In a vending machine's cup robot, this shaft carries a stepper's torque to the toothed pulley that pulls the carriage. Measured along its axis from the pulley's middle, two 608 bearings (8 mm bore, inner ring 12.5 mm across) fill 15 to 22 mm on either side in a fork-shaped block; the pulley between them is 19 mm long with an 8.02 mm bore and an M4 set screw, and can only be laid in from the side before the shaft goes through. Above, a clamp coupling of 8 mm bore begins at 40.5 mm, and the motor's own shaft ends at 57 mm. Peak belt pull is 110 N, or 1.75 N m, with about 220 N on the shaft once the belt is tensioned; 300 a year.

The shaft has to pass through the pulley after the pulley is in its fork, so no shoulder can stand between the bearings. I keep it at 8 mm throughout and put the only collar outside, on top of the upper bearing. The collar is 11 mm across, smaller than the 12.5 mm inner ring, so it never rubs on the outer one. Below the lower bearing a groove takes an E-clip, and collar and clip together hold the shaft endwise.

With 220 N midway between bearings 37 mm apart, bending is 220 × 37 / 4 = 2,035 N mm, or 46 MPa where the set screw's flat weakens it; torsion adds about 17 MPa. Stainless 304 carries that easily and needs no plating in a damp chamber.

A flat 0.5 mm deep and 10 mm long gives the set screw a seat and keeps its burr out of the pulley's bore. The top ends at 54 mm, 3 mm short of the motor's shaft. It is turned from bar, with the flat milled afterwards.

The model, in build123d:

```python
"""Drive shaft."""

from build123d import *

CUT = Mode.SUBTRACT
WAY = {"+x": Vector(1, 0, 0), "-x": Vector(-1, 0, 0), "+y": Vector(0, 1, 0), "-y": Vector(0, -1, 0), "+z": Vector(0, 0, 1), "-z": Vector(0, 0, -1)}


def about(middle, width):
    return middle - width / 2, middle + width / 2


def pad(axis, span, sketch, mode=Mode.ADD):
    """Extrudes a sketch along an axis, over the span."""
    low, high = sorted(span)
    plane = {"x": Plane.YZ.offset(low), "y": Plane.XZ.offset(-low), "z": Plane.XY.offset(low)}[axis]
    extrude((plane * sketch).faces(), amount=high - low, dir=WAY["+" + axis], mode=mode)


def oblong(u, v, r=0, spots=((0, 0),)):
    """A sketch of a rectangle between limits, with corner radius r, at each spot."""
    with BuildSketch() as sketch:
        with Locations([(a + sum(u) / 2, b + sum(v) / 2) for a, b in spots]):
            if r:
                RectangleRounded(abs(u[1] - u[0]), abs(v[1] - v[0]), r)
            else:
                Rectangle(abs(u[1] - u[0]), abs(v[1] - v[0]))
    return sketch.sketch


def outline(corners, r=0):
    with BuildSketch() as sketch:
        with BuildLine():
            Polyline(*corners, close=True)
        make_face()
        if r:
            fillet(sketch.vertices(), r)
    return sketch.sketch


def block(x, y, z, r=0, along="z", mode=Mode.ADD):
    """A box between limits; its edges along one axis get the radius r."""
    limits = {"x": x, "y": y, "z": z}
    span = limits.pop(along)
    pad(along, span, oblong(*limits.values(), r), mode)


def turned(axis, profile, mode=Mode.ADD):
    """Revolves a closed profile of (diameter, position) about an axis."""
    across = "y" if axis == "x" else "x"
    plane = Plane((0, 0, 0), x_dir=WAY["+" + across], z_dir=WAY["+" + across].cross(WAY["+" + axis]))
    revolve((plane * outline([(d / 2, s) for d, s in profile])).faces(), Axis((0, 0, 0), WAY["+" + axis]), mode=mode)


def steps(*rows, chamfer=0.5, hole=0):
    """The profile of a shaft from rows of (diameter, from, to), chamfered at both ends, with a hole through it."""
    (d0, start, _), (d1, _, end) = rows[0], rows[-1]
    corners = [corner for d, a, b in rows for corner in ((d, a), (d, b))][1:-1]
    return [(hole, start), (d0 - 2 * chamfer, start), (d0, start + chamfer), *corners, (d1, end - chamfer), (d1 - 2 * chamfer, end), (hole, end)]


E_CLIP = (7, 0.95)  # its groove


def e_clip_groove(axis, start):
    turned(axis, [(E_CLIP[0], start), (12, start), (12, start + E_CLIP[1]), (E_CLIP[0], start + E_CLIP[1])], CUT)  # DIN 6799


BEAM_H = 44
BEAM_TOP = BEAM_H / 2
X_SHAFT_TOP = 54

with BuildPart() as shaft:
    turned("z", steps((8, -BEAM_TOP - 3, BEAM_TOP), (11, BEAM_TOP, BEAM_TOP + 3), (8, BEAM_TOP + 3, X_SHAFT_TOP)))
    e_clip_groove("z", -BEAM_TOP - E_CLIP[1])
    block((-5, -3.5), about(0, 8), about(0, 10), mode=CUT)

result = shaft.part
```
